A pallet cart steers itself along its rails with a guide roller at each corner. Your part holds one end of the roller's upright pin; one sits above the roller and one below, so we need 1600 a year.

The pin is 10 mm thick and stands 12 mm in front of the end plate's flat face. The roller is 64 mm across and 28 mm high, with a 2 mm washer on each side. It must touch the rail beside it before anything else does, and your part may not stand further forward than its tread. The end plate offers a flat face from 22 mm outboard of the pin to well inboard. Between the two lugs it is cut away for the roller, from 34 mm inboard of the pin outward. The pin's M10 nut, 16 mm across flats, sits on the upper lug, and its 16 mm head under the lower one. A rubber buffer 35 mm across stands on the plate 14 mm inboard of the pin, its top 2.7 mm below the lower lug. Allow 0.9 kN sideways on each lug. The floor is wet and gritty.

Since the pin stands only 12 mm off the plate, the lug can be a flat tab welded along its back, with no bend. I cut it by laser from 4.76 mm S235 and paint it with the hull.

The nose is an arc of 22 mm radius round the pin. That keeps it 10 mm inside the roller's tread, both toward the rail and forward. The hole is 10.3 mm, so that the pin still passes two lugs welded separately.

The back runs from 22 mm outboard to 62 mm inboard, 84 mm in all. The weld goes on the face away from the roller, which turns only 2 mm off the other face. It skips the stretch from 12 mm outboard to 22 mm inboard of the pin, because the nut's corners come within 2.8 mm of the plate and the buffer within 2.7 mm of the lower lug. That leaves 50 mm of weld. The side load acts along that edge at a lever of only 12 mm: 0.9 kN x 12 mm = 11 N m, about 9 MPa in the plate if the inboard 40 mm takes it alone. A straight flank joins the tail to the nose. The blank is flat and plain on both faces, so turned over it serves the other side of the cart.

The part in FreeCAD (millimetres):

```python
"""Roller lug. About the roller's pin; its back is welded to the end plate."""

import math
import FreeCAD as App
import Part
from FreeCAD import Vector

T5 = 4.76
B6200 = (10, 30, 9, 16.4)
END_Y = 540
ROLLER_X = 470
ROLLER_Y = 552
LUG_R, LUG_ROOT_X = 22, 408

back, root = ROLLER_Y - END_Y, LUG_ROOT_X - ROLLER_X
touch = math.atan2(back, root) + math.acos(LUG_R / math.hypot(root, back))
tangent = Vector(LUG_R * math.cos(touch), LUG_R * math.sin(touch), 0)

lines = Part.makePolygon([
    Vector(LUG_R, 0, 0),
    Vector(LUG_R, back, 0),
    Vector(root, back, 0),
    Vector(root, back - 2, 0),
    tangent,
])
arc = Part.Arc(tangent, Vector(0, -LUG_R, 0), Vector(LUG_R, 0, 0)).toShape()
profile = Part.Face(Part.Wire(lines.Edges + [arc]))
lug = profile.extrude(Vector(0, 0, T5))
hole = Part.makeCylinder((B6200[0] + 0.3) / 2, T5 + 2, Vector(0, 0, -1))

result = lug.cut(hole)
Part.show(result)
```
